Under the front ledge of a mains-powered centrifuge, this frame carries the lid's catch and 24 V safety switch, and must not feed a fire. From the middle of the 6 mm latch on its 2 mm pivot pin, knurled at one end (x right, y rearward, z up), it meets two housing bosses for 2.9 × 9.5 tapping screws at (±18, −6.5, 12); guides a 9.8 × 1.6 mm button blade at y −9.6, stopping its foot at z −2.4 against a 30 N thumb; guides a 4 mm wide lifter with a 2.8 mm stem at x 5.3, y 0; and seats 4.2 mm springs under blade and lifter at z −18.5. The switch lies against x 7.6 on M2 screws at y 20, z 0.25 and −9.25, adjustable 1 mm each way along y; the lid pulls the latch up with 11 N, a steel plate lies at z −27.8, and 10,000 frames are needed yearly.

Hook, lifter and switch must agree to fractions of a millimetre, so one moulding locates them all. It is flame-retardant ABS, with side slides for the pin holes and switch slots.

Two cheeks, 2.6 mm thick at the foot, hold the pin, whose knurl bites into one of them. The right cheek, 28.5 mm long, carries the switch on 2.2 mm wide slots, which give the 1 mm of setting each way. Two forks guide the blade with 0.25 mm of play, and the floors of their grooves end its stroke.

A 3 mm plate joins everything. With 30 N on the button, its 8 mm wide arms see 15 × 9.5 / (8 × 3² / 6) = 12 MPa; ABS yields above 35. A 3 mm hole in it guides the lifter's stem, and a peg 5 mm high centres the latch spring.

Hollow towers, 33.5 mm high, reach up to the bosses. The screw heads sit inside them on a 2 mm web, so a 9.5 mm screw still has 7.5 mm in the boss.

The part in FreeCAD (millimetres):

```python
"""Latch frame. The brief's datum, the middle of the latch on its pin, lies at (0, -63, 38) here; the axes point the same way."""

import FreeCAD as App
import Part
from FreeCAD import Vector
from math import radians, tan

WALL = 2
PIN_D = 2
EAR_HOLE = PIN_D - 0.01  # a pin's knurl, drawn smooth, bites into it
CLEAR_D = 3.2
FRAME_SCREWS = [(-18, -69.5, 50), (18, -69.5, 50)]
BUTTON_Y = -72.6
STROKE = 2.4
BLADE_W = 9.8
BLADE_T = 1.6
BLADE_PLAY = 0.25
PIVOT_Y = -63
PIVOT_Z = 38
LIFTER_X = 5.3
FRAME_Z, FRAME_T, CHEEK_X, CHEEK_T, CHEEK_Z, FORK_T = 16.5, 3, (-3.2, 7.5), 2.6, 42, 3.6
SEAT_Z = FRAME_Z + FRAME_T
SPIGOT_D = 2.8
SWITCH_Y = -43
SWITCH_Z = 33.5
SWITCH_PITCH = 9.5
SWITCH_SLOT, SWITCH_SET = 2.2, 1  # the switch slides so far each way, and is clamped midway between its click and its stop
SWITCH_SCREWS = [SWITCH_Z - SWITCH_PITCH / 2, SWITCH_Z + SWITCH_PITCH / 2]


def tapered_box(x0, x1, y0, y1, z, height, taper):
    """A box whose four sides lean inwards by taper degrees on the way up."""
    d = height * tan(radians(taper))
    # a wedge narrows along its y, so it is drawn lying down and then stood up
    wedge = Part.makeWedge(x0, z, -y1, -y1 + d, x0 + d, x1, z + height, -y0, -y0 - d, x1 - d)
    return wedge.rotated(Vector(0, 0, 0), Vector(1, 0, 0), 90)


def towers(screws, foot):
    """Hollow posts that carry screws up to the housing's bosses: their outsides and their bores."""
    posts, bores = [], []
    for x, y, z in screws:
        flare = (z - foot) * tan(radians(0.55))
        base = Vector(x, y, foot)
        posts.append(Part.makeCone(4.7 + flare, 4.7, z - foot, base))
        bore = Part.makeCone(3.1 + flare, 3.1, z - foot - WALL, base)
        bores.append(bore.fuse(Part.makeCylinder(CLEAR_D / 2, z - foot, base)).removeSplitter())
    return posts, bores


def switch_slots():
    slots = []
    x, r = CHEEK_X[1], SWITCH_SLOT / 2
    y0, y1 = SWITCH_Y - SWITCH_SET, SWITCH_Y + SWITCH_SET
    for z in SWITCH_SCREWS:
        outline = [
            Part.LineSegment(Vector(x, y0, z - r), Vector(x, y1, z - r)),
            Part.Arc(Vector(x, y1, z - r), Vector(x, y1 + r, z), Vector(x, y1, z + r)),
            Part.LineSegment(Vector(x, y1, z + r), Vector(x, y0, z + r)),
            Part.Arc(Vector(x, y0, z + r), Vector(x, y0 - r, z), Vector(x, y0, z - r)),
        ]
        wire = Part.Wire([c.toShape() for c in outline])
        slots.append(Part.Face(wire).extrude(Vector(CHEEK_T, 0, 0)))
    return slots


posts, bores = towers(FRAME_SCREWS, FRAME_Z)
left, right = CHEEK_X

plate = Part.makeBox(17, 16.5, FRAME_T, Vector(-8.5, -76, FRAME_Z))
plate = plate.makeFillet(2, [e for e in plate.Edges if e.BoundBox.ZLength > FRAME_T / 2])
arm = Part.makeBox(2 * FRAME_SCREWS[1][0], 8, FRAME_T, Vector(FRAME_SCREWS[0][0], FRAME_SCREWS[0][1] - 4, FRAME_Z))

walls = []
for x, t, y0, y1 in ((left - CHEEK_T, CHEEK_T, -67, -59.5), (right, CHEEK_T, -67, SWITCH_Y + 4.5),  # cheeks
                     (left - FORK_T, FORK_T, -76, -66), (-left, FORK_T, -76, -68)):  # forks
    walls.append(tapered_box(x, x + t, y0, y1, FRAME_Z, CHEEK_Z - FRAME_Z, 0.55))

# guides the button's blade and ends its stroke
w, t = BLADE_W + BLADE_PLAY, BLADE_T + BLADE_PLAY
guide = tapered_box(-w / 2, w / 2, BUTTON_Y - t / 2, BUTTON_Y + t / 2, PIVOT_Z - STROKE, 10, -0.55)

# seats the latch's spring, and leaves it room to bend as the latch tilts
spigot = Part.makeCone(SPIGOT_D / 2, SPIGOT_D / 2 - 0.2, 5, Vector(0, BUTTON_Y, SEAT_Z))

lifter_hole = Part.makeCylinder(SPIGOT_D / 2 + 0.1, FRAME_T, Vector(LIFTER_X, PIVOT_Y, FRAME_Z))
pivot_hole = Part.makeCylinder(EAR_HOLE / 2, 22, Vector(-11, PIVOT_Y, PIVOT_Z), Vector(1, 0, 0))

frame = plate.multiFuse([arm] + walls + posts + [spigot]).removeSplitter()
for tool in [guide] + bores + [lifter_hole, pivot_hole] + switch_slots():
    frame = frame.cut(tool)

result = frame.removeSplitter()
Part.show(result)
```
